Design the larger of two removable panels that close the rear end of an electric cart below its frame. Datum: the outer face of the left side panel (x = 0) and the skirts' lower line (z = 0).

- The frame's underside is at z = 280. The next panel starts at x = 1,361.
- Posts behind are tapped M6 at x = 28, 680 and 1,345, each at z = 20 and 262.
- An obstacle sensor, 80 wide and 34 high with corners of 7 radius, is centred on (1,162, 137) and stands 3 proud of the panel. A warning lamp of 54 diameter sits above it at (1,162, 184).
- A night lamp, 60 wide and 24 high with the same corners, is centred on (805, 169), also 3 proud. A bracket bolted to the frame carries the sensor and both lamps.
- A 120 g sounder hangs on the panel's back by two M6 screws, at x = 270, z = 14 and 36.

It gets knocks from feet and pallet trucks. 60 a year.

This is a cover with no structural load, so a flat sheet is enough: 3 mm S235, laser-cut and painted, 1,359 x 280 mm. It starts flush with the side panel's face, hiding that panel's edge, and stops 2 mm short of its neighbour.

Six 7 mm holes match the M6 posts and leave 0.5 mm all round for weld error. Two more at x = 270 hold the sounder.

The sensor and warning lamp share one window, 84 x 102. That leaves 2 mm beside and below the sensor, and avoids a thin strip of sheet between two openings. The night lamp has its own window, 64 x 56, with 2 mm at the sides and below. Corners have an 8 mm radius.

The lamps and sensor aren't fixed to the panel, so it comes off without disturbing them; only the sounder must be unplugged. The 3 mm sheet needs no folded edges, and so no press-brake work.

The part in build123d (millimetres):

```python
"""Rear wide skirt, drawn lying flat: x is the brief's x, y is the brief's z, and the outer face is at z = 3.

The constants place the windows and the sounder from the cart's middle (the brief's x = 990) and from the floor (120 below the skirt).
"""

import math
from build123d import *

WIDTH = 2000
HEIGHT = 530
DECK_T = 10
OVERHANG = 13
BAND_H = 120
DECK_Z = HEIGHT - DECK_T
GRID_Z = DECK_Z - BAND_H
BAND_X = WIDTH / 2 - OVERHANG
SKIRT_Z = 120
SHEET_T = 3
SEAM = 2
SKIRT_H = GRID_Z - SKIRT_Z
SCREW_ZS, SEAM_SCREW, CORNER_SCREW = (20, 262), 15, 25  # heights from the skirt's lower edge; then distances along it, from the seam's middle and from the frame's corner
END_SEAM, END_POST_X = 370, {-1: -310, 1: -275}
WINDOW_R = 8
SENSOR_WINDOW = (172, 289, 84, 102)
LAMP_WINDOW = (-185, 303, 64, 56)
SOUNDER_AT = (-720, 145)
SOUNDER_PITCH = 22
VENT_Z = 288
VENT_HOLE = 52
VENT_R = 84
VENT_SLOT = 18
VENT_ARC = 80
VENT_WINDOW = (70, 76, 30, 3)
SLIT, SLIT_R, SLIT_HALF, SLIT_SHOULDER, SLIT_BRIDGE = 4, 128, 150, 42, 10  # the slit round these openings
STOP_Z = 303
CUP = (68, 78)
SURROUND_SCREWS = [(x, y) for x in (-47, 47) for y in (-49, 49)]
CLEAR = {3: 3.2, 4: 4.5, 5: 5.5, 6: 7, 8: 9, 10: 11, 12: 13.5, 20: 22}
SIDES = (-1, 1)
CUT = Mode.SUBTRACT


def circles(spots, d):
    """Round holes in the open sketch."""
    with Locations(*spots):
        Circle(d / 2, mode=CUT)


def window(x, y, w, h, r=WINDOW_R):
    with Locations((x, y)):
        RectangleRounded(w, h, r, mode=CUT)


def vent(x, y):
    """The openings beside a wheel, and the slit round them, which bridges cross."""
    rise, wide, high, _ = VENT_WINDOW
    top, bridge = rise + (high - SLIT) / 2, math.degrees((SLIT_BRIDGE + SLIT) / 2 / SLIT_R)
    circles([(x, y)], VENT_HOLE)
    window(x, y + rise, *VENT_WINDOW[1:])
    for start in (180, 360 - VENT_ARC):
        SlotArc(Edge.make_circle(VENT_R, Plane((x, y, 0)), start, start + VENT_ARC), VENT_SLOT, mode=CUT)
    for start in (180, 240, 300):
        SlotArc(Edge.make_circle(SLIT_R, Plane((x, y, 0)), start + bridge, start + 60 - bridge), SLIT, mode=CUT)
    shoulder = [(wide / 2 + SLIT_BRIDGE, top), (SLIT_HALF, top), (SLIT_HALF, SLIT_SHOULDER), (SLIT_R, SLIT_SHOULDER), (SLIT_R, SLIT_BRIDGE)]
    for (u0, v0), (u1, v1) in zip(shoulder, shoulder[1:]):
        with Locations(*[(x + side * (u0 + u1) / 2, y + (v0 + v1) / 2) for side in SIDES]):
            Rectangle(abs(u1 - u0) + SLIT, abs(v1 - v0) + SLIT, mode=CUT)


WIDE_ROWS = {e: (CORNER_SCREW - BAND_X, END_POST_X[e], END_SEAM - SEAM_SCREW) for e in SIDES}
SKIN_X = BAND_X + SHEET_T
NARROW_START = END_SEAM + SEAM / 2
start = -SKIN_X
end = NARROW_START - SEAM
rows = WIDE_ROWS[-1]
windows = [SENSOR_WINDOW, LAMP_WINDOW]
stop = None
pair = (SOUNDER_AT, SOUNDER_PITCH)
vent_at = None

with BuildPart() as part:
    with BuildSketch():
        Rectangle(end - start, SKIRT_H, align=Align.MIN)
        circles([(u - start, z) for u in rows for z in SCREW_ZS], CLEAR[6])
        for u, z, *size in windows:
            window(u - start, z - SKIRT_Z, *size)
        if stop:
            window(stop - start, STOP_Z - SKIRT_Z, CUP[0] + 2 * SHEET_T + 1, CUP[1] + 2 * SHEET_T + 1)
            circles([(stop - start + x, STOP_Z - SKIRT_Z + y) for x, y in SURROUND_SCREWS], CLEAR[4])
        if vent_at:
            vent(vent_at - start, VENT_Z - SKIRT_Z)
        if pair:
            (u, z), pitch = pair
            circles([(u - start, z - SKIRT_Z + s * pitch / 2) for s in SIDES], CLEAR[6])
    extrude(amount=SHEET_T)

result = part.part
```
